This piston drives a double-acting gripper through a 20.8 mm stroke. All lengths run forward from its rear face.

- Cylinder: 25 mm, pressure up to 0.6 MPa on either side (295 N).
- Rear stop: a plastic rim, 22 mm inside diameter.
- Rod: 9.96 mm. Its end must sit at exactly 12.5, since this sets the fingers' end angles. An M6 x 16 socket screw from the rear holds it and must reach 10.5 mm into it.
- Front buffer: a ring of 20 mm diameter, 2.5 thick, whose front face must lie at 20.5.
- At full stroke, a 2 mm air hole in the cylinder wall lies between 17.7 and 19.7 and must stay open.
- To be carried: a piston seal 25 x 19 x 2.2, a split magnet ring 24 x 18 x 4, a split guide ring 22 mm inside and 4 wide, and a 10 x 1 O-ring against the rod.
- 6,000 a year.

Everything on this piece is round, so it is turned from 6061-T6 bar. Aluminium keeps the moving mass low and does not short-circuit the magnet's field.

The body is 24.4 mm in diameter, 0.3 mm clear of the cylinder a side, so only guide ring and seal touch the wall. Three outside grooves take guide ring, magnet and seal in that order from the rear. The seal sits farthest forward but ends at 15.2, short of the air hole.

From 17 mm on, the diameter drops to 22.5 mm, which leaves a ring of space for the incoming air. The front face at 19 is recessed by 1 mm to centre the buffer.

The screw's head sinks into a pocket 7 mm deep. That leaves 5.5 mm of metal under it and 10.5 mm of thread in the rod. The rod's socket is turned in the same chucking as the grooves, which keeps them concentric, and its floor at 12.5 is the dimension to hold closest.

The model, in FreeCAD:

```python
"""Piston."""

import FreeCAD as App
import Part
from FreeCAD import Vector

LEAD_IN = 0.3
BOLT_HOLE_D = 6.6
PISTON_D, PISTON_LENGTH = 24.4, 19
PISTON_HUB_D, PISTON_HUB_LENGTH = 22.5, 2
WEAR_GROOVE = (22, 1.4, 4.3)  # diameter, start, width
MAGNET_GROOVE = (18, 7, 4.3)
SEAL_GROOVE = (19, 12.7, 2.5)
BOLT_POCKET_D, BOLT_POCKET_DEPTH = 11, 7
ROD_SOCKET_FLOOR = 12.5
GASKET_GROOVE = (11.6, 14.8, 1.5)
BUMPER_D = 20
BUMPER_SUNK = 1
ROD_D = 10
UP = Vector(0, 0, 1)
DOWN = Vector(0, 0, -1)


def chamfered_hole(diameter, depth, z, direction):
    radius = diameter / 2
    mouth = Vector(0, 0, z)
    lead_in = Part.makeCone(radius + LEAD_IN, radius, LEAD_IN, mouth, direction)
    bore = Part.makeCylinder(radius, depth - LEAD_IN, mouth + direction * LEAD_IN, direction)
    return lead_in.fuse(bore)


def groove(diameter, start, width):
    """Cuts an outside groove in a piece that is turned about Z."""
    base = Vector(0, 0, start)
    outside = Part.makeCylinder(PISTON_D, width, base)
    return outside.cut(Part.makeCylinder(diameter / 2, width, base))


shoulder, seat = PISTON_LENGTH - PISTON_HUB_LENGTH, PISTON_LENGTH - BUMPER_SUNK
piston = Part.makeCylinder(PISTON_D / 2, shoulder)
rims = [e for e in piston.Edges if isinstance(e.Curve, Part.Circle)]
piston = piston.makeChamfer(LEAD_IN, rims)
piston = piston.fuse(Part.makeCylinder(PISTON_HUB_D / 2, PISTON_LENGTH)).removeSplitter()
for sizes in (WEAR_GROOVE, MAGNET_GROOVE, SEAL_GROOVE):
    piston = piston.cut(groove(*sizes))
piston = piston.cut(Part.makeCylinder(BOLT_HOLE_D / 2, PISTON_LENGTH))
piston = piston.cut(chamfered_hole(BOLT_POCKET_D, BOLT_POCKET_DEPTH, 0, UP))
piston = piston.cut(Part.makeCylinder(BUMPER_D / 2, BUMPER_SUNK, Vector(0, 0, seat)))
piston = piston.cut(chamfered_hole(ROD_D, seat - ROD_SOCKET_FLOOR, seat, DOWN))
diameter, start, width = GASKET_GROOVE
piston = piston.cut(Part.makeCylinder(diameter / 2, width, Vector(0, 0, start)))

result = piston.removeSplitter()
Part.show(result)
```
